This part guides the rotor of a flooded thruster motor and holds it against being pulled off rearward. Datum: the motor's seat face, lengths rearward.
- Two bearings with 5 mm bores stand in the fixed part, their outer ends at −6 and 28 mm. The rotor must slide out of them.
- A 0.2 mm shim lies against each outer end. The front one is picked from 0.1 to 0.3 mm at assembly, to leave the rotor 0.05 to 0.15 mm of end play.
- The rotor cap has a reamed 5 H7 bore from 28.2 to 38 mm and must sit fast on this part.
- Behind the cap is a recess 10 mm across that ends at 40 mm.
- Ahead of the front shim there is open water. The owner frees the rotor there with hand tools.
- Astern thrust pulls with 48 N. Driving torque goes another way.
- Up to 8,400 rpm, in sea water, rinsed now and then.
- Yearly need: 800.

The astern pull has to pass from the cap to the front bearing, so the shaft works as a tie rod. At the rear a head, 7 mm across and 1.5 mm thick, bears on the cap and leaves 0.5 mm in the recess. At the front a groove takes a 4 mm E-clip, which the owner slides off to free the rotor. The groove's 4 mm core sees 48 N / 12.6 mm² = 4 MPa.

I turn it from 316 for salt water, then grind it to two sizes. The journal is 4.99 mm and slides in both bearings. The seat under the head is up to 5.023 mm, which presses into the cap's 5 H7 bore. A short taper between them starts the press.

The shaft goes in from behind, so the smaller journal passes the cap first. Beyond the groove 1.5 mm of metal backs the clip. The overall length is 48 mm.

CAD program (build123d, mm):

```python
"""Motor shaft. z = 0 is the motor's seat face."""

from build123d import *

EDGE = 0.3  # broken edges and lead-ins
HOLE_EDGE = 0.2
UPRIGHT_T = 5.5
PILOT_L = UPRIGHT_T + 0.5
BASE_L = 10.4
SEAM = 0.4
CAN_L = 16.2
CAP_L = 7
CAN_AT = BASE_L + SEAM
CAP_AT = CAN_AT + CAN_L
HUB_AT = CAP_AT + CAP_L
BEARING_BORE = 5
TUBE_END = 28
JOURNAL_D = BEARING_BORE - 0.01
BOSS_L = 4
SHIM_T = 0.2
HEAD_D, HEAD_L, SHAFT_PRESS = 7, 1.5, 0.023  # the seat is drawn at the top of 5 r6, for the cap's reamed 5 H7
CLIP_GROOVE_D = 4
CLIP_T = 0.7
CLIP_PLAY = 0.05
SHAFT_TAIL = 1.5
NOSE_AT = TUBE_END + SHIM_T
HEAD_AT = HUB_AT + BOSS_L
CLIP_AT = -PILOT_L - SHIM_T - CLIP_T
SHAFT_END = CLIP_AT - CLIP_PLAY - SHAFT_TAIL


def rounded(corners, plane=Plane.XY):
    """A sketch through corners (x, y) or (x, y, radius)."""
    with BuildSketch() as shape:
        with BuildLine():
            Polyline([c[:2] for c in corners], close=True)
        make_face()
        for x, y, radius in (c for c in corners if len(c) > 2 and c[2]):
            fillet(shape.vertices().sort_by_distance((x, y, 0))[0], radius)
    face = shape.face()
    return plane * (face if face.normal_at().Z > 0 else -face)


def turned(profile):
    """The half section (radius, z) of a round piece."""
    return rounded(profile, Plane.XZ)


journal, seat, groove = JOURNAL_D / 2, (BEARING_BORE + SHAFT_PRESS) / 2, CLIP_GROOVE_D / 2
with BuildPart() as shaft:
    revolve(turned([
        (0, SHAFT_END), (journal - EDGE, SHAFT_END), (journal, SHAFT_END + EDGE), (journal, CLIP_AT - CLIP_PLAY), (groove, CLIP_AT - CLIP_PLAY),
        (groove, CLIP_AT + CLIP_T), (journal, CLIP_AT + CLIP_T), (journal, NOSE_AT), (seat, NOSE_AT + HOLE_EDGE), (seat, HEAD_AT), (HEAD_D / 2, HEAD_AT),
        (HEAD_D / 2, HEAD_AT + HEAD_L), (0, HEAD_AT + HEAD_L)]), Axis.Z)

result = shaft.part
```
